A table-top robot arm stands on this piece, which also brings in its supply. Datum: centre of the underside, z up, x along the rails.

- Two 40 mm slotted rails at y = ±38.9, with M6 slot nuts at (±38.9, ±38.9).
- Base joint: barrel Ø86, seam at z = 76. Its Ø75.98 spigot reaches 9 down, with 18 radial M3 threads 5 below the seam (10°, then every 20°) and a 4 mm pin at 0°, 4.5 below, 2 proud. A soft ring, 1 thick and 9.5 wide, hides the screws flush.
- M12×1 supply socket facing +x; its Ø18 plug must clear the rails' top.
- A wire coupling inside, reached from below. Its closing plate, Ø96 × 1.5 with four M3 button heads on Ø88, must not touch the rails.
- Load: 120 N m tilting with 120 N m twisting.
- Splashes and knocks; Ø150 at most; 1,500 a year.

The shape is a hollow flared cone with pockets, and 1,500 a year pays for a metal mould, so it is gravity die cast in A356 and machined at the joint, underside and socket. Outer walls lean at least 1.5° to leave the mould.

The worst bolt pull is 120 N m / (2 × 55 mm) = 1.1 kN, easy for M6. A plain cone would bury the bolts, so four scooped pockets open above them and leave broad ribs between. The bolt heads sit 14 mm above the underside. At Ø128, 5.7 mm of metal remains outside each bolt hole at the underside.

The port is bored Ø76, 9 deep, with a keyway for the pin and countersunk screw holes under the ring's seat.

The socket's axis is at z = 10.5, which lifts the plug 1.5 mm clear of the rails. The underside is recessed 3.5 mm: plate and screw heads take 3.15. Two reamed 6 mm holes lie between the bolts.

The model, in CadQuery:

```python
"""Foot."""

from math import radians, tan
import cadquery as cq

SHOULDER_HEIGHT = 140
PITCH = {3: 0.5, 12: 1}
CLEAR = {3: 3.4, 6: 6.6}
SINK, DRILL_POINT = 2.24, 140
LEAD_IN = 0.4
CLOSE = 0.02
WALL = 5
PORT_DEPTH = 9
PORT_SCREW_Z = -5
DOWEL_D = 4
KEYWAY_DEPTH = 7
KEYWAY_W = DOWEL_D + CLOSE
BAND_W, BAND_T = 9.7, 1  # the seam ring over a port's screws
SIDE_DRAFT = 1.5

LARGE_D, BRANCH_Z, PORT_SCREWS = 86, 64, 18
BORE = LARGE_D - 2 * WALL
BAND_SEAT = LARGE_D - 2 * BAND_T

FOOT_D, FOOT_CIRCLE, FOOT_FLANGE, FOOT_CONE_TOP, FOOT_RIB, FOOT_SCOOP_R = 128, 110, 20, 64, 52, 18
FOOT_H, FOOT_SEAT = SHOULDER_HEIGHT - BRANCH_Z, FOOT_FLANGE - 6
FOOT_ROOM, FOOT_STEP, FOOT_THROAT, PORT_BORE, PORT_T, FOOT_DRAFT = 79, 17, 63, 58, 15, 2
BASE_PLATE_D = 96
BASE_PLATE_CIRCLE = 88
BASE_PLATE_SEAT = 3.5
BASE_SOCKET_Z = 10.5
BASE_SOCKET_SEAT = 61
SOCKET_SPOT = 16


def turned(profile):
    """Solid of revolution about Z from a section given as (diameter, z)."""
    points = [(d / 2, z) for d, z in profile]
    return cq.Workplane("XZ").polyline(points).close().revolve(360, (0, 0, 0), (0, 1, 0))


def drill_tip(d):
    return d / 2 / tan(radians(DRILL_POINT / 2))


def outward(tool, z):
    """Lay a tool's Z along X, at height z."""
    return tool.rotate((0, 0, 0), (0, 1, 0), 90).translate((0, 0, z))


def cut_around(body, tool, count, start=0):
    for k in range(count):
        body = body.cut(tool.rotate((0, 0, 0), (0, 0, 1), start + 360 * k / count))
    return body


# casting
lean = 2 * tan(radians(FOOT_DRAFT))
foot = turned([
    (FOOT_ROOM + lean * FOOT_STEP, 0),
    (FOOT_D, 0),
    (FOOT_D - lean * (FOOT_FLANGE - 2), FOOT_FLANGE - 2),
    (LARGE_D + lean * (FOOT_H - FOOT_CONE_TOP), FOOT_CONE_TOP),
    (LARGE_D, FOOT_H),
    (PORT_BORE, FOOT_H),
    (PORT_BORE + lean * PORT_T, FOOT_H - PORT_T),
    (FOOT_THROAT - 3, FOOT_H - PORT_T - 5),
    (FOOT_THROAT, FOOT_STEP),
    (FOOT_ROOM, FOOT_STEP),
])

# scoops between the ribs
scoop = (
    cq.Workplane("XY", origin=(FOOT_RIB / 2 + 40, FOOT_RIB / 2 + 40, FOOT_FLANGE))
    .placeSketch(cq.Sketch().rect(78, 78).vertices().fillet(FOOT_SCOOP_R))
    .extrude(FOOT_CONE_TOP - FOOT_FLANGE, taper=-SIDE_DRAFT)
)
foot = cut_around(foot, scoop, 4)

# port: bore, keyway, screw holes and the seam ring's seat
foot = foot.cut(turned([
    (0, FOOT_H - PORT_DEPTH),
    (BORE, FOOT_H - PORT_DEPTH),
    (BORE, FOOT_H - LEAD_IN),
    (BORE + 2 * LEAD_IN, FOOT_H),
    (0, FOOT_H),
]))
band = (
    cq.Workplane("XY", origin=(0, 0, FOOT_H - BAND_W))
    .circle(BAND_SEAT / 2 + 10)
    .circle(BAND_SEAT / 2)
    .extrude(BAND_W + 1)
)
foot = foot.cut(band)

# It runs right through the port's wall, under the seam ring.
keyway = (
    cq.Workplane("XY", origin=(BAND_SEAT / 2 + 0.5 - 3, 0, FOOT_H - KEYWAY_DEPTH))
    .slot2D(6 + KEYWAY_W, KEYWAY_W)
    .extrude(KEYWAY_DEPTH + 1)
)
foot = foot.cut(keyway)

port_face = BAND_SEAT / 2 + 0.3
port_sink = SINK * 3 + 1  # countersink diameter
port_screw = turned([
    (0, port_face),
    (port_sink, port_face),
    (CLEAR[3], port_face - (port_sink - CLEAR[3]) / 2),
    (CLEAR[3], port_face - WALL),
    (0, port_face - WALL),
])
foot = cut_around(foot, outward(port_screw, FOOT_H + PORT_SCREW_Z), PORT_SCREWS, 180 / PORT_SCREWS)

# base plate's seat
foot = foot.cut(
    cq.Workplane("XY", origin=(0, 0, -1)).circle((BASE_PLATE_D + 1) / 2).extrude(BASE_PLATE_SEAT + 1)
)

# bolts
bolt = turned([
    (0, FOOT_FLANGE),
    (11, FOOT_FLANGE),
    (11, FOOT_SEAT),
    (CLEAR[6], FOOT_SEAT),
    (CLEAR[6], 0),
    (0, 0),
]).translate((FOOT_CIRCLE / 2, 0, 0))
foot = cut_around(foot, bolt, 4, 45)

# dowels, reamed
dowel = turned([
    (0, 0),
    (6, 0),
    (6, 8),
    (5.8, 8),
    (5.8, 8.8),
    (0, 8.8 + drill_tip(5.8)),
]).translate((FOOT_CIRCLE / 2, 0, 0))
foot = cut_around(foot, dowel, 2, 90)

# base plate's tapped holes
plate_core = 3 - PITCH[3]
plate_drilled = 7.5 + 3 * PITCH[3]
plate_screw = turned([
    (0, 0),
    (3, 0),
    (3, 7.5),
    (plate_core, 7.5),
    (plate_core, plate_drilled),
    (0, plate_drilled + drill_tip(plate_core)),
]).translate((BASE_PLATE_CIRCLE / 2, 0, BASE_PLATE_SEAT))
foot = cut_around(foot, plate_screw, 4, 45)

# base socket, tapped from the side, and its way through to the room inside
side = FOOT_D / 2
socket_core = 12 - PITCH[12]
socket_drilled = 17 + 3 * PITCH[12]
socket = turned([
    (0, side),
    (SOCKET_SPOT + 1, side),
    (SOCKET_SPOT + 1, BASE_SOCKET_SEAT),
    (12, BASE_SOCKET_SEAT),
    (12, side - 17),
    (socket_core, side - 17),
    (socket_core, side - socket_drilled),
    (0, side - socket_drilled - drill_tip(socket_core)),
])
foot = foot.cut(outward(socket, BASE_SOCKET_Z))

passage = cq.Workplane("YZ", origin=(FOOT_ROOM / 2 - 1, 0, BASE_SOCKET_Z)).circle(5).extrude((FOOT_D - FOOT_ROOM) / 2 + 1)
foot = foot.cut(passage)

result = foot
```
